Plate-side body of a supply coupling that shuts and latches; 2,000 a year. Stations in mm outward from the port block's face.

- Port: M12 x 0.75 from −3.3 to −9.4, floor at −10.6. Seat at −2.5 in a 15.1 well, over a 12 x 1 O-ring in a 14.2 gland.
- Hose plug: 8.44 nose, sealed by an 8.5 x 1 O-ring; 9.1 key step from 11.8; stop face at 14.4; latch groove at 10.5 for six 2 mm balls, which must never fall inside.
- Latch sleeve outside: bores 13.6 and 11.5, drawn back to −1.5. Its spring, 11.6 inside, seats at 2; a ring of 0.6 wire at 12.4 stops it forward.
- Shut-off slider inside: 8.44 nose, 9.1 skirt, 45° shoulder stopping at 7.2.
- A 9.63 disc, 1 thick, is pressed in flush at the rear end, −10.5.
- 100 N sideways at 18.5. PG25 at 3 bar, no aluminium.
- Goes in fully assembled, at 2 N m.

Nearly everything here is round about one axis, so it is turned from stainless bar, threaded and cross-drilled.

Outside, a 14.9 flange seats in the well, and its front face stops the sleeve at −1.5. A 13.5 hub and an 11.4 barrel guide the sleeve's two bores with 0.1 of play, and the hub's end carries the spring. A shallow groove holds the wire ring.

Inside, a 9.2 chamber ends in a 45° cone, where the slider stops. The 8.5 bore beyond has a 10.1 groove at 8.3, which squeezes the O-ring by 17% on the nose. The mouth opens to 9.2 for the key step.

The ball seats are drilled 2.1 and end in a conical lip narrower than the ball, so none drops into the bore. Six notches in the mouth take a castle key, which reaches them with the latch in place.

The weakest section is the thread relief, 10.9 over 9.2: 2,220 / 62.6 = 35 MPa.

The part in CadQuery (millimetres):

```python
"""Socket."""

import cadquery as cq
from math import radians, sqrt, tan

PORT_M = 12
WELL_H = 2.5
SLEEVE_FROM = 1.2
TRAVEL = 2.7
MOUTH = 14.4
BREAK = 0.3
STUB_L, THREAD_END, RELIEF_D, RELIEF_L, FLANGE_D, HUB_D, HUB_TO, BARREL_D = 10.5, -8.3, 10.9, 1.2, 14.9, 13.5, 2, 11.4
NOTCHES, NOTCH_W, NOTCH_H = 6, 2, 1
BALL_D = 2
BALL_AT = 10.5
BALL_HOLE = 2.1
BALL_ANGLES = range(30, 360, 60)
LIP_HOLE, BALL_DEPTH, DRILL_POINT = 1.85, 1.4, 118
LAND_D = 11.5
LAND_TO = 12
STOP_WIRE = 0.6
STOP_BORE = 10.8
STOP_GROOVE_W = 0.7
SUPPLY_KEY = (9.2, 2.7)
NOSE_BORE = 8.5
SEAL_AT = 8.3
SEAL_W = 1.2
SEAL_GROOVE_D = 10.1
CHAMBER_D = 9.2
SEAT_AT = 7.2
FOOT_D = 9.6
FOOT_T = 1
FOOT_AT = FOOT_T - STUB_L
FLANGE_TO, STOP_R = SLEEVE_FROM - TRAVEL, (STOP_BORE + STOP_WIRE) / 2
STOP_AT = LAND_TO + STOP_WIRE / sqrt(2) + STOP_R - LAND_D / 2  # the ring lies on the sleeve's ramp


def turned(outside, inside):
    """A round piece about z, from its outer and inner profiles of (diameter, station)."""
    points = [(d / 2, z) for d, z in outside + inside[::-1]]
    return cq.Workplane("XZ").polyline(points).close().revolve(360, (0, 0), (0, 1))


def groove(d, root, start, end):
    return [(d, start), (root, start), (root, end), (d, end)]


def seal_groove(bore, root, at):
    return groove(bore, root, at - SEAL_W / 2, at + SEAL_W / 2)


def keyed(bore, d, depth):
    """The step at the coupling's mouth by which supply and return differ."""
    return [(bore, MOUTH - depth), (d, MOUTH - depth + (d - bore) / 2), (d, MOUTH)]


def seat(d):
    """A point of the cone on which the slider stops."""
    return d, SEAT_AT - (d - NOSE_BORE) / 2


STOP_GROOVE = (STOP_AT + STOP_WIRE / 2 - STOP_GROOVE_W, STOP_AT + STOP_WIRE / 2)
SOCKET_OUT = [(RELIEF_D, -STUB_L), (RELIEF_D, THREAD_END), (PORT_M, THREAD_END + (PORT_M - RELIEF_D) / 2),
              *groove(PORT_M, RELIEF_D, -WELL_H - RELIEF_L, -WELL_H)[:3], (FLANGE_D, -WELL_H), (FLANGE_D, FLANGE_TO), (HUB_D, FLANGE_TO), (HUB_D, HUB_TO),
              (BARREL_D, HUB_TO), *groove(BARREL_D, STOP_BORE, *STOP_GROOVE), (BARREL_D, MOUTH - BREAK), (BARREL_D - 2 * BREAK, MOUTH)]


def socket_in(key):
    return [(FOOT_D, -STUB_L), (FOOT_D, FOOT_AT), (CHAMBER_D, FOOT_AT), seat(CHAMBER_D), seat(NOSE_BORE),
            *seal_groove(NOSE_BORE, SEAL_GROOVE_D, SEAL_AT), *keyed(NOSE_BORE, *key)]


socket = turned(SOCKET_OUT, socket_in(SUPPLY_KEY))

# each seat ends in a conical lip that keeps its ball out of the bore
ball_floor = BARREL_D / 2 - BALL_DEPTH
lip_at = ball_floor - (BALL_HOLE - LIP_HOLE) / 2 / tan(radians(DRILL_POINT / 2))
ball_seat = (
    cq.Workplane("XZ", origin=(0, 0, BALL_AT))
    .polyline([
        (ball_floor - BALL_D, 0),
        (ball_floor - BALL_D, LIP_HOLE / 2),
        (lip_at, LIP_HOLE / 2),
        (ball_floor, BALL_HOLE / 2),
        (ball_floor + BALL_D, BALL_HOLE / 2),
        (ball_floor + BALL_D, 0),
    ])
    .close()
    .revolve(360, (0, 0), (1, 0))
)
for angle in BALL_ANGLES:
    socket = socket.cut(ball_seat.rotate((0, 0, 0), (0, 0, 1), angle))

notches = (
    cq.Workplane("XY", origin=(0, 0, MOUTH - NOTCH_H))
    .polarArray(BARREL_D / 2, 0, 360, NOTCHES)
    .rect(BARREL_D / 2, NOTCH_W)
    .extrude(NOTCH_H)
)

result = socket.cut(notches)
```
